**Job:** carry the magnetic flux and the cast aluminium cage of a 1 kW two-pole induction rotor, inside a conveyor drum.

**Requirements**

- Stator: bore 55 mm, 120 mm long, 24 slots. The air gap is to be 0.25 to 0.4 mm.
- The stator's sheets are 0.5 mm thick. The round centres punched from their bores are free for use.
- Shaft: a seat of 20.01 mm with two knurled bands, each 10 mm long, which bite into the core.
- Cage: die cast into the core under pressure, with no melt escaping at the outside. Its end rings are 34 mm in bore and 54 mm outside, and must cover the bars.
- Speed about 2,800 rpm on 50 Hz. Torque 3.4 N m, and an estimated 13.5 N m at a direct start.
- Torque should not pulse as bars pass the stator's slots.
- It runs in warm oil.
- 2,000 a year.

The stator's punched-out centres decide the material: M400-50A in 0.5 mm sheet, 240 sheets for 120 mm. The rotor's flux alternates at only 50 × 200/3,000 = 3.3 Hz, so thinner sheet is not needed.

The outside is 54.3 mm, which leaves a gap of 0.35 mm. It is ground after the cage is cast and the shaft pressed in, since stacked sheets alone would not run true enough for that gap.

Eighteen closed slots, 9 mm deep and 3.6 mm wide with round ends, stand on a radius of 22 mm. They reach from 17.5 to 26.5 mm, within the end rings. A bridge of 0.65 mm remains outside each slot. It keeps the melt in and is still thicker than the sheet, so it can be punched. The teeth are 3.1 mm at their narrowest.

The slots twist by 15 degrees over the length, one stator slot pitch. Each bar then always spans a whole pitch, which evens out the torque.

The 20 mm bore is plain, because the shaft's knurls take the torque.

The part in CadQuery (millimetres):

```python
"""Rotor core."""

import cadquery as cq

STACK_L = 120
STATOR_BORE = 55
AIR_GAP = 0.35
SLOTS = 24
BARS, BAR_R, BAR_H, BAR_W, SKEW = 18, 22, 9, 3.6, 360 / SLOTS
ROTOR_BORE = 20


def rotor_bars():
    return (
        cq.Workplane("XY")
        .polarArray(BAR_R, 0, 360, BARS)
        .slot2D(BAR_H, BAR_W)
        .twistExtrude(STACK_L, SKEW)
    )


stock = 0

core = (
    cq.Workplane("XY")
    .circle(STATOR_BORE / 2 - AIR_GAP + stock)
    .circle(ROTOR_BORE / 2)
    .extrude(STACK_L)
    .cut(rotor_bars())
)

result = core
```
